- Turns on a robot's waist and carries the upper arm and its drive.
- Datum: waist axis on the mounting face; x forward, y to the cable side, z up (mm).
- Waist ring: 70 mm spigot; M6 threads on an 84 mm circle at 40°, 155°, 205°, 320°; 4 mm dowel at 90°.
- Arm axis: x 80, z 99. Reducer 70 mm across, seated at y −49, twelve M3 on a 62 mm circle. The arm's hub, 47 mm in radius, enters from the cable side.
- Motor: 60 mm square, axis x 0.4, z 51; its plate has M4 threads at ±28.5, ±6 and slides ±1.5 mm towards the arm axis.
- A separate cheek closes the side at y 49.
- Waist stop set, 14 × 60 × 10 mm, in the mounting face at x 41 to 55; its toe, 4 mm high, reaches forward to x 58.6 and needs 44 mm across to slide.
- Arm stop pad in front at z 14: about 10 kN.
- 82 N m peak on both axes.
- 400 yearly.

This is a box, open towards the cheek, at the back and where the arm swings, and loaded by two drives and a hard stop. Sand casting in A356 gives that shape round a single core. At 400 a year a die would not pay, and milling from solid would turn most of the block to chips.

The drive side is part of the casting, so the reducer seat and the motor's slots are cut in one wall, 7 mm thick. A 2.5 mm high rim centres the reducer. The cable side stays open to y 49: the core leaves there, and the hub and motor go in the same way.

A saddle of 55 mm radius leaves 8 mm round the hub. Towards the front, the relief for the arm's flange opens this to 20 mm; a finger fits in there and the flange sweeps through, so the arm must run behind a fence. The front wall is 10 mm thick behind the upper part of the stop pad; lower down, in front of the waist stop's pocket, only 4 mm remains, and the pad's lowest 2 mm lie over the open notch for the stop's toe, so a full hit has to be tested. Over the pocket for the waist stop the floor rises into a rib, which keeps 8 mm of metal above it.

The dowel enters a slot that points at the spigot, so only the spigot centres the piece.

The part in CadQuery (millimetres):

```python
"""Shoulder. Here z counts from the table under the robot: the mounting face, the brief's z 0, lies at z 176."""

import math
import cadquery as cq

J2_X, J2_Z = 80, 275  # shoulder axis, ahead of the waist axis and above the table
DRAFT = math.tan(math.radians(1.2))
STOCK = 2  # machining stock on castings
LEAD_IN = 0.5
DOWEL_PLAY = 0.5  # a dowel that only clocks a piece lies in a slot that is SLIP wider, with this much room at each end
SLIP = 0.03  # a pilot is this much under its bore
PLAY = 0.4  # and this much where another part centres the piece
GLAND = 1.35, 0.8  # width and depth for an O-ring of 1 mm cord
PITCH = {3: 0.5, 4: 0.7}
CLEAR = {3: 3.4, 4: 4.5, 6: 6.6}
SLIDE = 1.5  # each motor slides this far either way to tension its belt
DOG_SLOT, DOG_NOTCH, DOG_RIB = (41, 55, 30, 10), (22, 4.3), (3.5, 194)
RING_SPIGOT = 70
RING_PCD = 84
SHOULDER_Z, SHOULDER_TOP, SHOULDER_REAR, SHOULDER_FRONT = 176, 266, -47, 61.5
SHOULDER_Y, CHEEK_IN, CHEEK_Y, POCKET_Y, SPLIT_Y = 55, 50, 66, 56, 49
SHOULDER_FLOOR, SADDLE_R, ROOF_END, ROOF_BEVEL, FRONT_INSIDE = 6.5, 55, 24, 6, 49
CORNER_X = -37, -34.5  # where the blocks for the lid's screws end, on the drive side and opposite
GEAR_RIM = 78, 2.5  # diameter and height of the rim that centres the J2 reducer
GUARD_FOOT = 202
SADDLE_RELIEF = 65, 222, 12  # lets the hub and the arm's flange by through the whole stroke of the J2 stop
LOBES, LOBE_SLOPE, MOTOR_LOBE, AXIS_LOBE, WAIST = 90, 34, 44.5, 42.5, 35.5  # shoulder cover
J2_MOTOR_SLOPE = 31
J2_MOTOR_PAD = (66, 36)
J2_SLOTS = (28.5, 6)
PULLEY_HOLE = 44
PLUG_D = 11
BUMPER_X = 59
BUMPER = (9, 30, 24)
BUMPER_Z = 190


def polar(r, degrees, x=0, y=0):
    return x + r * math.cos(math.radians(degrees)), y + r * math.sin(math.radians(degrees))


GEAR_OD, GEAR_PILOT, GEAR_M, GEAR_FACE = 70, 52, 3, 49  # J2 reducer
GEAR_HOLES = [polar(31, 15 + 30 * k) for k in range(12)]
INPUT_WALL = 7
OWN_SCREW = 6, 3.8  # counterbore and grip of the four screws that hold a reducer when its cap is off
BELT = 40, 30, 97
BELT_PITCH = 3


def pitch_radius(teeth):
    return teeth * BELT_PITCH / (2 * math.pi)


def centres():
    """Distance between the pulleys that the belt's length gives."""
    r1, r2, span = pitch_radius(BELT[0]), pitch_radius(BELT[1]), 100
    for _ in range(8):
        a = math.asin((r1 - r2) / span)
        span = (BELT[2] * BELT_PITCH - r1 * (math.pi + 2 * a) - r2 * (math.pi - 2 * a)) / (2 * math.cos(a))
    return span


J2_MOTOR_AT = polar(-centres(), J2_MOTOR_SLOPE, J2_X, J2_Z)
LOBE_AT = polar(-LOBES, LOBE_SLOPE, J2_X, J2_Z)


def near(y, x=0, z=0):
    return cq.Workplane("XZ", origin=(x, -y, z))


def far(y, x=0, z=0):
    return cq.Workplane("ZX", origin=(x, y, z))


def ahead(x, y=0, z=0):
    return cq.Workplane("YZ", origin=(x, y, z))


def behind(x):
    return cq.Workplane(cq.Plane((x, 0, 0), (0, 0, 1), (-1, 0, 0)))


def up(z, x=0, y=0):
    return cq.Workplane("XY", origin=(x, y, z))


def down(z):
    return cq.Workplane(cq.Plane((0, 0, z), (1, 0, 0), (0, 0, -1)))


def oblong(x0, x1, y0, y1, r):
    return [(x0 + r, y0 + r, r), (x1 - r, y0 + r, r), (x1 - r, y1 - r, r), (x0 + r, y1 - r, r)]


def sloped(points):
    """From the shoulder cover's own axes to those of the shoulder."""
    return [(*polar(y, LOBE_SLOPE + 90, *polar(x, LOBE_SLOPE, *LOBE_AT)), *rest) for x, y, *rest in points]


SHOULDER_COVER = sloped([(0, 0, MOTOR_LOBE), (LOBES / 2, -WAIST - 60, -60), (LOBES, 0, AXIS_LOBE), (LOBES / 2, WAIST + 60, -60)])
SHOULDER_COVER_SCREWS = sloped([polar(r - 3.7, a, x) for x, r, ways in ((0, MOTOR_LOBE, (90, 180, 270)), (LOBES, AXIS_LOBE, (-90, 0, 90))) for a in ways])
RING_BOLTS = [polar(RING_PCD / 2, a) for a in (40, 155, 205, 320)]
RING_DOWEL = polar(RING_PCD / 2, 90)
CHEEK_SCREWS = [(-39, 251), (-39, 184), (52, 185), (54, 204)]
CHEEK_DOWELS = [(-39.5, 200), (54, 194.5)]
SHOULDER_LID_SCREWS = [(192, 43), (192, -43), (243, 43), (243, -43)]
BUMPER_HOLES = [(8, BUMPER_Z), (-8, BUMPER_Z)]
GUARD_HOLES = [(12, GUARD_FOOT + 5), (-12, GUARD_FOOT + 5)]


def outline(place, circles, inset=0):
    """The wire around circles joined by tangents, taken anticlockwise and shrunk by inset."""
    rounds = [(x, y, r - inset) for x, y, r in circles]
    if len(rounds) == 1:
        x, y, r = rounds[0]
        return place.moveTo(x, y).circle(r)
    ways = []
    for (xa, ya, ra), (xb, yb, rb) in zip(rounds, rounds[1:] + rounds[:1]):
        ways.append(math.atan2(yb - ya, xb - xa) - math.acos((ra - rb) / math.hypot(xb - xa, yb - ya)))
    path = place
    for k, (x, y, r) in enumerate(rounds):
        sweep = (ways[k] - ways[k - 1]) % math.tau if r > 0 else -((ways[k - 1] - ways[k]) % math.tau)
        start, middle, end = [(x + r * math.cos(t), y + r * math.sin(t)) for t in (ways[k] - sweep, ways[k] - sweep / 2, ways[k])]
        path = path.lineTo(*start) if k else path.moveTo(*start)
        path = path.threePointArc(middle, end)
    return path.close()


def slab(circles, y0, y1, inset=0):
    """A side view, extruded across the arm."""
    return outline(near(-y0), circles, inset).extrude(y0 - y1)


def loft(circles, levels):
    """A side view, lofted through levels of (y, inset)."""
    return cq.Workplane(obj=cq.Solid.makeLoft([outline(near(-y), circles, inset).val() for y, inset in levels], True))


def drafted(circles, parting, *ends, inset=0):
    """A side view as the sand takes it: widest at the parting, drafted to each end."""
    return loft(circles, [(y, inset + abs(y - parting) * DRAFT) for y in sorted([parting, *ends])])


def rod(places, d, length):
    """A round piece that stands on each place, or goes into it if the length is negative."""
    return places.circle(d / 2).extrude(length)


def cutter(places, steps):
    """A round tool for each place: (diameter, depth) from the mouth inward."""
    points = [(0, -steps[0][1]), *[(d / 2, -depth) for d, depth in steps]]
    if steps[-1][0]:
        points.append((0, -steps[-1][1]))
    tool = cq.Workplane("XZ").polyline(points).close().revolve(360, (0, 0, 0), (0, 1, 0)).val()
    return places.eachpoint(lambda at: tool.moved(at), True)


def tap(places, m, depth):
    """A thread at its major diameter; its core is drilled two pitches deeper."""
    core, end = round(m - PITCH[m], 2), depth + 2 * PITCH[m]
    return cutter(places, [(m, 0), (m, depth), (core, depth), (core, end), (0, end + 0.18 * core)])


def bore(places, d, depth):
    """A seat with its lead-in."""
    return cutter(places, [(d + 2 * LEAD_IN, 0), (d, LEAD_IN), (d, depth)])


def dowel_hole(places, d, depth):
    core = round(d - 0.2, 1)
    return cutter(places, [(d, 0), (d, depth), (core, depth), (core, depth + 1), (0, depth + 1 + 0.18 * core)])


def shoulder_side(stock):
    """Side view of the body where it is widest, with stock on the rear and the underside."""
    rear, low = SHOULDER_REAR - stock, SHOULDER_Z - stock
    return [(rear + 5, low + 5, 5), (SHOULDER_FRONT - 5, low + 5, 5), (SHOULDER_FRONT - 6, 246, 6), (32, SHOULDER_TOP - 6, 6), (-14, SHOULDER_TOP - 60, 60),
            (rear + 5, 254 - stock / 2, 5)]


def cheek_pocket():
    """The hollow under a shoulder cover, which leaves a rim with a boss at each screw."""
    return (
        outline(near(POCKET_Y), SHOULDER_COVER, 4.5).extrude(20)
        .cut(rod(near(POCKET_Y).pushPoints(SHOULDER_COVER_SCREWS), 7.2, 20))
        .edges("|Y")
        .filter(lambda e: any(math.dist((e.Center().x, e.Center().z), at) < 4 for at in SHOULDER_COVER_SCREWS))
        .fillet(4.2)
    )


def shoulder_blank():
    """The casting's outside, parted on the inner face of the drive cheek."""
    return (
        drafted(shoulder_side(STOCK + 2.2), -CHEEK_IN, -SHOULDER_Y, SPLIT_Y + STOCK)
        .union(drafted(SHOULDER_COVER, -CHEEK_IN, -CHEEK_Y - STOCK, inset=-0.8))
        .union(drafted([(J2_X, J2_Z, GEAR_RIM[0] / 2)], -CHEEK_IN, STOCK + GEAR_RIM[1] - GEAR_FACE))
        .cut(loft(SHOULDER_COVER, [(-POCKET_Y - STOCK, 11), (-CHEEK_Y - STOCK, 10)]))
    )


x, z = J2_MOTOR_AT
MOTOR_PAD = oblong(x - J2_MOTOR_PAD[0] / 2, x + J2_MOTOR_PAD[0] / 2, z - J2_MOTOR_PAD[1] / 2, z + J2_MOTOR_PAD[1] / 2, 8)


def shoulder_room():
    floor, end = SHOULDER_Z + SHOULDER_FLOOR - 0.5, SPLIT_Y + 8
    mouth = [(ROOF_END, 250), (60, 250), (60, J2_Z), (ROOF_END - ROOF_BEVEL - J2_Z + SHOULDER_TOP, J2_Z), (ROOF_END, SHOULDER_TOP - ROOF_BEVEL)]
    room = (
        slab([(SHOULDER_REAR - 8, floor + 3, 3), (FRONT_INSIDE - 3, floor + 3, 3), (FRONT_INSIDE - 3, 256.5, 3), (-21, 239.5, 20), (SHOULDER_REAR - 8, 246, 3)], -CHEEK_IN, end)
        .union(slab([(J2_X, J2_Z, SADDLE_R)], -CHEEK_IN, end))  # too close to the hub for a finger
        .union(slab([SADDLE_RELIEF], -CHEEK_IN, end))
        .union(near(CHEEK_IN).polyline(mouth).close().extrude(-end - CHEEK_IN))
    )
    for front, y0, y1 in zip(CORNER_X, (-CHEEK_IN, 36), (-36, end)):  # corner blocks for the lid and the cable cheek
        room = room.cut(slab(oblong(-70, front, 170, 205, 3), y0, y1)).cut(slab(oblong(-70, front, 237, 270, 3), y0, y1))
    (back, _, half, _), (wall, top) = DOG_SLOT, DOG_RIB
    return (
        room.cut(slab(oblong(back - wall, FRONT_INSIDE + 6, 170, top, 3), -half - wall, half + wall))
        .cut(rod(far(33, *CHEEK_SCREWS[2]), 11, end))
        .cut(rod(up(SHOULDER_Z).pushPoints(RING_BOLTS[1:3]), 13, SHOULDER_FLOOR + 1.5))
        .cut(rod(up(SHOULDER_Z).pushPoints(RING_BOLTS[::3]), 11.6, SHOULDER_FLOOR + 1.5))
        .cut(drafted([(J2_X, J2_Z, GEAR_RIM[0] / 2)], -CHEEK_IN, STOCK + GEAR_RIM[1] - GEAR_FACE))
        .union(rod(far(STOCK - GEAR_FACE, J2_X, J2_Z), GEAR_OD - 2 * STOCK, 10))
        .cut(slab(MOTOR_PAD, -CHEEK_IN, STOCK - GEAR_FACE))
        .union(rod(up(SHOULDER_Z - 8), RING_SPIGOT - 2 * STOCK, 20))
        .union(rod(near(40, J2_X, J2_Z), GEAR_PILOT - 2 * STOCK, 30))
        .union(rod(near(40, x, z), PULLEY_HOLE - 2 * STOCK, 30))
    )


def cap_seat(body):
    """The way for an input cap, which the reducer centres, with the gland that seals it and the reducer's screw holes."""
    (wide, deep), (head, grip) = GLAND, OWN_SCREW
    return (
        body.cut(cutter(near(POCKET_Y, J2_X, J2_Z), [(GEAR_PILOT + 2 * wide, 0), (GEAR_PILOT + 2 * wide, deep), (GEAR_PILOT + PLAY, deep), (GEAR_PILOT + PLAY, INPUT_WALL)]))
        .cut(rod(near(POCKET_Y, J2_X, J2_Z).pushPoints(GEAR_HOLES), CLEAR[GEAR_M], -INPUT_WALL))
        .cut(rod(near(POCKET_Y, J2_X, J2_Z).pushPoints(GEAR_HOLES[1::3]), head, grip - INPUT_WALL))
    )


machined = cq.Workplane("XY", origin=(SHOULDER_REAR, -CHEEK_Y, SHOULDER_Z)).box(200, CHEEK_Y + SPLIT_Y, 200, centered=False)
rim = GEAR_RIM[1] - GEAR_FACE
shoulder = (
    shoulder_blank()
    .cut(shoulder_room())
    .intersect(machined)
    .cut(cheek_pocket())
    .cut(rod(far(rim, J2_X, J2_Z), GEAR_RIM[0] + 1, STOCK + 1))
    .cut(bore(far(rim, J2_X, J2_Z), GEAR_OD + SLIP, GEAR_RIM[1]))
    .cut(slab(MOTOR_PAD, -GEAR_FACE, STOCK - GEAR_FACE, -0.5))
    .cut(rod(up(SHOULDER_Z + SHOULDER_FLOOR).pushPoints(RING_BOLTS[1:3]), 13.4, 1.5))
    .cut(rod(up(SHOULDER_Z + SHOULDER_FLOOR).pushPoints(RING_BOLTS[::3]), 12, DOG_RIB[1] - SHOULDER_Z))
    .cut(outline(ahead(BUMPER_X, 0, BUMPER_Z), oblong(-BUMPER[1] / 2 - 4, BUMPER[1] / 2 + 4, -30, 22, 5.5)).extrude(5))
    .cut(bore(down(SHOULDER_Z), RING_SPIGOT, SHOULDER_FLOOR))
)
shoulder = (
    cap_seat(shoulder)
    .cut(rod(near(POCKET_Y, x, z), PULLEY_HOLE, -INPUT_WALL))
    .cut(
        near(POCKET_Y, x, z)
        .rarray(2 * J2_SLOTS[0], 2 * J2_SLOTS[1], 2, 2)
        .slot2D(2 * SLIDE + CLEAR[4], CLEAR[4], J2_MOTOR_SLOPE)
        .extrude(-INPUT_WALL)
    )
    .cut(rod(up(SHOULDER_Z).pushPoints(RING_BOLTS), CLEAR[6], SHOULDER_FLOOR))
    .cut(up(SHOULDER_Z, *RING_DOWEL).slot2D(2 * DOWEL_PLAY + 4 + SLIP, 4 + SLIP, 90).extrude(SHOULDER_FLOOR))
    .cut(rod(up(SHOULDER_TOP).pushPoints(RING_BOLTS[1:3]), PLUG_D, -17))  # the driver's way to the rear bolts
    .cut(tap(near(CHEEK_Y).pushPoints(SHOULDER_COVER_SCREWS), 3, 6.5))
    .cut(tap(far(SPLIT_Y).pushPoints([(b, a) for a, b in CHEEK_SCREWS]), 4, 8.5))
    .cut(dowel_hole(far(SPLIT_Y).pushPoints([(b, a) for a, b in CHEEK_DOWELS]), 4, 6))
    .cut(tap(behind(SHOULDER_REAR).pushPoints(SHOULDER_LID_SCREWS), 3, 7.5))
    .cut(tap(ahead(BUMPER_X).pushPoints(BUMPER_HOLES), 4, 8.5))
    .cut(rod(ahead(BUMPER_X).pushPoints(GUARD_HOLES), CLEAR[3], FRONT_INSIDE - BUMPER_X))
)
(back, front, half, deep), (notch, step) = DOG_SLOT, DOG_NOTCH
shoulder = (
    shoulder.cut(outline(up(SHOULDER_Z), oblong(back, front, -half, half, 3.2)).extrude(deep))
    .cut(up(SHOULDER_Z, front - 1).box(SHOULDER_FRONT + 2 - front, 2 * notch, step, centered=(False, True, False)))
)

result = shoulder
```
